Front shell of a battery-powered control box, 150 a year, wiped with disinfectant. Datum: centre of the box's back at its lower edge; x runs toward the user, z up.

- It closes a back shell, 88 mm wide and 418 mm high, at x 36.5. Four 2.9 mm screws enter posts that end at x 11, at y ±35, z 114 and 314.
- A removable battery of about 3 kg fits against its face from z 89 to 356. It stands on two toes, 10 mm wide and 3.5 mm long, at y ±15, and tilts in. An 8.4 mm hole in it at z 279 can locate it; its plug needs a 24 × 10 mm opening at z 336.
- Above the battery: a sloping seat for a 72 × 52 mm keypad with a cable tail, its two corners nearest the user cut off by 13 mm, and underneath it two 2.9 mm screws at y ±9 for a spring latch.
- An 8 mm charger socket from below, at x 57.

A chin under the battery carries it, and a head above takes keypad and latch. Chin and head stand out 37 and 55 mm from a flat wall. PC-ABS V0 is tough and flame-retardant beside a charging battery. Many disinfectants crack it where it is under stress, as round the latch's screws, so it must be a grade that its maker lists as resistant to those in use.

To keep the mould simple, everything opens along x. Walls are 2.5 mm thick with 0.75° of draft. The head's underside rises 16 mm over its 55 mm, so it leaves the mould without a slide. The toe slots are 10.8 mm wide at the tip and lean 4°, because core and cavity shut on each other there.

The four screws sit in deep wells behind the battery, out of sight. A short 8 mm peg locates the pack. Only the holes across the pull, for charger, keypad tail and latch screws, are drilled afterwards in a jig.

The model, in build123d:

```python
"""Box front."""

import math
from build123d import *

UP, DOWN = (0, 0, 1), (0, 0, -1)
REAR, FRONT = (1, 0, 0), (-1, 0, 0)
FAR = (0, 1, 0)
SIDES = (-1, 1)
ON = (Align.CENTER, Align.CENTER, Align.MIN)
UNDER = (Align.CENTER, Align.CENTER, Align.MAX)
BOX_X, BOX_D, BOX_W, BOX_Z, BOX_H, BOX_WALL, BOX_EDGE = 138, 39, 88, 786, 418, 2.5, 3
BOX_FACE, BOX_TOP = BOX_X + BOX_D, BOX_Z + BOX_H
SEAM = BOX_FACE - BOX_WALL
DRAFT = 0.75
INSIDE_R = BOX_WALL / 2
SHUT_OFF = 4
CHIN_D, CHIN_R = 37, 24
HEAD_Z, HEAD_D, HEAD_LIP, HEAD_BROW, HEAD_NOSE_R, HEAD_SEAM, HEAD_STEP = 1143, 55, 16, 39, 22, 10, 0.4
PACK_Z = 875
LID_T = 3.5
COVER_SCREWS = [(sy * 35, z) for z in (900, 1100) for sy in SIDES]
PACK_PEGS, PACK_PEG_D = [(0, 1065)], 8
TOE_Y = 15
TOE_W = 10
TOE_PLAY = 0.4
CONTACT_Z = 1122
CONTACT_W = 24
CONTACT_H = 10
BOARD_X = 149
BOARD_Z = 955
PILOT = 2.3
TAPPER_CLEAR = 3.3
TAPPER_SINK_D = 6.2
JACK_X = 195
LATCH_ROOT = 9
LATCH_AT = 53
LATCH_SCREW_Y = 9


def at(origin, z_dir=UP, x_dir=None):
    return Plane(origin=origin, x_dir=x_dir, z_dir=z_dir).location


def hole(place, along, d, depth, **more):
    return dict(at=place, along=along, d=d, depth=depth, **more)


def drill(holes, pointed=False):
    """Cuts plain, reamed, tapped and countersunk holes in the piece being built; pointed: with the cone of a 118 degree drill."""
    for h in holes:
        with Locations(at(h["at"], -Vector(h["along"]))):
            Cylinder(h.get("ream", h["d"]) / 2, h["depth"], align=UNDER, mode=Mode.SUBTRACT)
            if pointed:
                with Locations((0, 0, -h["depth"])):
                    Cone(0, h["d"] / 2, 0.3 * h["d"], align=UNDER, mode=Mode.SUBTRACT)
            if "tap" in h:
                Cylinder(h["tap"] / 2, h["tap_depth"], align=UNDER, mode=Mode.SUBTRACT)
            if "countersink" in h:
                Cone(h["d"] / 2, h["countersink"] / 2, (h["countersink"] - h["d"]) / 2, align=UNDER, mode=Mode.SUBTRACT)


def block(x, y, z, mode=Mode.ADD):
    """A box between three pairs of limits."""
    with Locations((sum(x) / 2, sum(y) / 2, sum(z) / 2)):
        Box(abs(x[1] - x[0]), abs(y[1] - y[0]), abs(z[1] - z[0]), mode=mode)


HEAD_SLOPE = math.degrees(math.atan2(HEAD_LIP, HEAD_D))
HEAD_UNDER = Plane((BOX_FACE, 0, HEAD_Z), Vector(REAR).rotate(Axis.Y, -HEAD_SLOPE), Vector(DOWN).rotate(Axis.Y, -HEAD_SLOPE))
BROW = Vector(BOX_FACE + HEAD_D - SEAM, 0, HEAD_Z + HEAD_BROW - BOX_TOP)  # the sloping top of the head
HEAD_FACE = Plane(Vector(SEAM, 0, BOX_TOP) + BROW / 2, FAR, BROW.cross(Vector(FAR)))
LATCH_SCREWS = [HEAD_UNDER.location * Location((LATCH_AT - LATCH_ROOT / 2, s * LATCH_SCREW_Y, 0)) for s in SIDES]
BOX_AT = Vector(BOX_X, 0, BOX_Z)  # origin of the box's four mouldings
FOIL_TAIL = (0, 6, 0)
PACK_BACK = BOX_FACE + LID_T


def lean(x, mouth=SEAM):
    """How far a shell's wall has drawn in at x."""
    return abs(x - mouth) * math.tan(math.radians(DRAFT))


def on_shell(place, out):
    """On the drafted wall that faces that way; z points outward."""
    x = place[0]
    return at(Vector(place) - Vector(out) * lean(x), Vector(out) + Vector(math.copysign(lean(SEAM + 1), x - SEAM), 0))


def plan_view(mouth, end, r, inset, bulge=0):
    """A shell from above: full width at its mouth, drafted toward its rounded end."""
    face = end - math.copysign(inset, end - mouth)
    x, y = face - bulge, BOX_W / 2 - inset
    with BuildSketch() as view:
        with BuildLine():
            sides = Polyline((x, y - lean(x, mouth)), (mouth, y), (mouth, -y), (x, lean(x, mouth) - y))
            if bulge:
                ThreePointArc(sides @ 1, (face, 0), sides @ 0)
            else:
                Line(sides @ 1, sides @ 0)
        make_face()
        fillet(view.vertices().filter_by(lambda v: abs(v.X - x) < 0.01), r - inset)
    return view.sketch


def shell_body(side, inset, *plans):
    """What lies within a side view, and within each plan between its two heights."""
    with BuildSketch(Plane.XZ) as view:
        Polygon(*side, align=None)
        if inset:
            offset(amount=-inset, kind=Kind.INTERSECTION)
    with BuildPart() as body:
        for plan, z0, z1 in plans:
            extrude(plan.moved(Location((0, 0, z0))), z1 - z0, dir=UP)
        extrude(view.sketch, BOX_W, both=True, mode=Mode.INTERSECT)
    return body.part


def rims_of(part, *faces):
    """The outer edges of the flat faces nearest to those points, but for the edges at the mouth."""
    found = [min(part.faces().filter_by(GeomType.PLANE), key=lambda f: f.distance_to(p)) for p in faces]
    return [e for f in found for e in f.edges() if e.bounding_box().size.X > 0.01 or e.center().X > BOX_FACE + 25 or e.center().X < BOX_X + 1]


def shell_room(body, mouth):
    """The room inside a shell, rounded at all its edges but those of the mouth."""
    with BuildPart() as room:
        add(body(BOX_WALL))
        fillet(room.edges().filter_by(lambda e: abs(e.center().X - mouth) > 0.01), INSIDE_R)
    return room.part


def rib(root, tip, y, z, mode=Mode.ADD):
    """A drafted wall between limits in y and z, from x = root to x = tip."""
    with BuildSketch(Plane((root, sum(y) / 2, sum(z) / 2), FAR, (tip - root, 0, 0))) as foot:
        Rectangle(abs(y[1] - y[0]), abs(z[1] - z[0]))
    extrude(foot.sketch, abs(tip - root), taper=DRAFT, mode=mode)


def boss(root, tip, y, z, d):
    with Locations(at((root, y, z), (tip - root, 0, 0))):
        Cone(d / 2 + lean(tip, root), d / 2, abs(tip - root), align=ON)


def wells(places, floor, mouth, d):
    """Drafted holes that pins of the mould's outer half leave."""
    with BuildPart() as holes:
        for y, z in places:
            boss(mouth, floor, y, z, d)
    return holes.part


def cover_wells():
    return wells(COVER_SCREWS, BOARD_X + BOX_WALL, BOX_FACE + 1, TAPPER_SINK_D)


def toe_slots():
    """Tongues of the core form them and shut on the cavity, so they widen toward the mouth."""
    tip = PACK_BACK + TOE_PLAY
    with BuildPart() as slots:
        with BuildSketch(Plane.YZ.offset(tip)), Locations(*[(s * TOE_Y, PACK_Z) for s in SIDES]):
            Rectangle(TOE_W + 2 * TOE_PLAY, 2 * BOX_WALL, align=(Align.CENTER, Align.MAX))
        extrude(amount=tip - SEAM + 1, dir=FRONT, taper=-SHUT_OFF)
    return slots.part


def about_box(part):
    """The mouldings are drawn where they stand, and then brought to their common origin."""
    with BuildPart() as piece:
        add(part.moved(Location(-BOX_AT)))
    return piece.part


def port(place, d, depth=BOX_WALL + 1):
    return hole(tuple(place.position - BOX_AT), tuple(-place.z_axis.direction), d, depth)


JACK_AT = on_shell((JACK_X, 0, BOX_Z), DOWN)
FRONT_PORTS = [port(JACK_AT, 8.2), port(HEAD_FACE.location * Location(FOIL_TAIL), 10), *[port(place, PILOT, 8) for place in LATCH_SCREWS]]


def front_body(inset=0):
    """The wall behind the battery, with the chin below it and the head above."""
    x0, chin, nose = SEAM - 10, BOX_FACE + CHIN_D + 10, BOX_FACE + HEAD_D + 10
    side = [(x0, BOX_Z - lean(x0)), (chin, BOX_Z + lean(chin)), (chin, PACK_Z - lean(chin, BOX_FACE)), (BOX_FACE, PACK_Z), (BOX_FACE, HEAD_Z), (nose, HEAD_Z + (nose - BOX_FACE) * HEAD_LIP / HEAD_D),
            *[(x, BOX_TOP + (x - SEAM) * BROW.Z / BROW.X) for x in (nose, x0)]]
    return shell_body(side, inset, (plan_view(SEAM, chin - 10, CHIN_R, inset), BOX_Z - 1, BOARD_Z), (plan_view(SEAM, nose - 10, HEAD_NOSE_R, inset), BOARD_Z, BOX_TOP + 5))


def front_moulding():
    with BuildPart() as pads:  # for the latch's screws
        for s in SIDES:
            rib(BOX_FACE + HEAD_D, BOX_FACE + 41, (s * LATCH_SCREW_Y - 3, s * LATCH_SCREW_Y + 3), (HEAD_Z, HEAD_Z + HEAD_LIP + 5))
        add(front_body(BOX_WALL / 2), mode=Mode.INTERSECT)
    with BuildPart() as seam:  # the head's lower edge is set in
        with BuildSketch(Plane.XZ), Locations((BOX_FACE, HEAD_Z)):
            Polygon((0, -1), (2 * HEAD_D, -1), (2 * HEAD_D, 2 * HEAD_LIP + HEAD_SEAM), (0, HEAD_SEAM), align=None)
        extrude(amount=BOX_W, both=True)
        extrude(plan_view(SEAM, BOX_FACE + HEAD_D, HEAD_NOSE_R, HEAD_STEP), BOX_TOP, dir=UP, mode=Mode.SUBTRACT)
    with BuildPart() as front:
        add(front_body())
        fillet(rims_of(front.part, (JACK_X, 0, BOX_Z), HEAD_FACE.origin), BOX_EDGE)
        add(shell_room(front_body, SEAM), mode=Mode.SUBTRACT)
        add(seam.part, mode=Mode.SUBTRACT)
        fillet(front.edges().filter_by(Axis.Y).sort_by_distance(HEAD_UNDER.origin)[0], INSIDE_R)  # root of the head
        add(pads.part)
        for s in SIDES:  # lips that find the back's walls
            rib(SEAM, SEAM - 2.5, (s * (BOX_W / 2 - BOX_WALL - 0.15), s * (BOX_W / 2 - BOX_WALL - 1.65)), (PACK_Z + 5, HEAD_Z - 5))
        for y, z in PACK_PEGS:
            boss(BOX_FACE, PACK_BACK - 0.5, y, z, PACK_PEG_D)
        block((SEAM, BOX_FACE), (-CONTACT_W / 2, CONTACT_W / 2), (CONTACT_Z - CONTACT_H / 2, CONTACT_Z + CONTACT_H / 2), Mode.SUBTRACT)
        for y, z in COVER_SCREWS:
            boss(SEAM, BOARD_X, y, z, TAPPER_SINK_D + 3)
        add(cover_wells(), mode=Mode.SUBTRACT)
        add(toe_slots(), mode=Mode.SUBTRACT)
        drill([hole((BOARD_X, y, z), REAR, TAPPER_CLEAR, BOX_WALL) for y, z in COVER_SCREWS])
    return about_box(front.part)


with BuildPart() as front:
    add(front_moulding())
    drill(FRONT_PORTS)

result = front.part
```
